This piece is the top of a high-vacuum pump's casing and bolts to a process chamber; 400 are needed a year. Heights run down from its top face. That face is JIS B 2290 VG250: Ø350 x 16, bore Ø260, twelve Ø15 holes on Ø320, O-ring groove Ø275 to Ø291 x 4.5. At 61 mm it presses on a ring of Ø314 to Ø324 with about 90 kN, and at 77 mm it meets a casing shell of Ø346 outside and Ø330 inside. A Ø310 rotor turns below 66 mm. A screen of Ø259.4 x 4.3 rests with its underside at 50 mm, under a snap ring 1.6 thick made for a 260 bore. The pump is hoisted by this piece, which sees process gas, a 120 °C bake and 35 kN m of torque if the rotor jams.

The piece has to step from a Ø260 bore out to a Ø346 shell, seal, clamp and carry a jam. I turn it from a 304L ring forging, which welds to the shell without losing strength.

Below the flange a neck of Ø273 leaves 6.5 mm of wall. At 35 kN m it sees about 48 MPa of shear. The neck runs 19 mm before the shoulder slopes outward, so nuts and a spanner fit behind the bolt holes.

Inside, a cone opens from the bore to the flat seat at 61 mm. A lip of Ø253 at the bore's end makes the ledge for the screen, and a groove 1.8 high and 2 deep takes the snap ring. The lower end is bevelled so that the weld can be filled from inside through the whole wall. Four M10 holes between the chamber bolts take lifting eyes.

The part in CadQuery (millimetres):

```python
"""Inlet flange."""

import cadquery as cq

INLET_Z = 462
INLET_R, INLET_T, BORE_R, NECK_R = 175, 16, 130, 136.5
INLET_CIRCLE, INLET_HOLES, INLET_HOLE_D, LIFT_HOLES = 320, 12, 15, 4
INLET_GROOVE = (137.5, 145.5, -4.5, 0)
NECK_END, SHOULDER_END, BORE_END = -35, -47, -50
SHELL_R = 173
SHELL_IN = 165
WELD_NECK, WELD_BEVEL, WELD_ROOT = 16, 4, 2  # V grooves, filled from inside
HOLE_START = 15
LEDGE_R = 126.5
FRAME_T = 4
MESH_T = 0.3
RING_R = 132
RING_T = 1.6
RING_Z = BORE_END + FRAME_T + MESH_T
TIP_R = 155
STACK_TOP = 401
NECK_FILLET = 2


def band(r0, r1, z0, z1):
    return cq.Workplane("XY", origin=(0, 0, z0)).circle(r1).circle(r0).extrude(z1 - z0)


def drill(d, n, start=0):
    """Holes on the inlet's bolt circle, down through the flange."""
    return (
        cq.Workplane("XY")
        .polarArray(INLET_CIRCLE / 2, start, 360, n)
        .circle(d / 2)
        .extrude(-INLET_T)
    )


seat = STACK_TOP - INLET_Z
weld_end = seat - WELD_NECK

piece = (
    cq.Workplane("XZ")
    .moveTo(BORE_R, 0)
    .lineTo(INLET_R - 0.8, 0)
    .lineTo(INLET_R, -0.8)
    .lineTo(INLET_R, 0.8 - INLET_T)
    .lineTo(INLET_R - 0.8, -INLET_T)
    .lineTo(NECK_R + NECK_FILLET, -INLET_T)
    .tangentArcPoint((NECK_R, -INLET_T - NECK_FILLET), relative=False)
    .lineTo(NECK_R, NECK_END)
    .lineTo(SHELL_R, SHOULDER_END)
    # the wall's end, bevelled for a butt weld from inside
    .lineTo(SHELL_R, weld_end)
    .lineTo(SHELL_R - WELD_ROOT, weld_end)
    .lineTo(SHELL_IN, weld_end + WELD_BEVEL)
    .lineTo(SHELL_IN, seat)
    .lineTo(TIP_R, seat)
    .lineTo(TIP_R, seat + 2)
    .lineTo(LEDGE_R, BORE_END - 2)
    .lineTo(LEDGE_R, BORE_END)
    .lineTo(BORE_R, BORE_END)
    .close()
    .revolve(360, (0, 0, 0), (0, 1, 0))
)

piece = (
    piece.cut(band(*INLET_GROOVE))
    .cut(cq.Workplane("XY", origin=(0, 0, RING_Z)).circle(RING_R).extrude(RING_T + 0.2))
    .cut(drill(INLET_HOLE_D, INLET_HOLES, HOLE_START))
    .cut(drill(10, LIFT_HOLES))  # M10 for eye bolts
)

result = piece
```
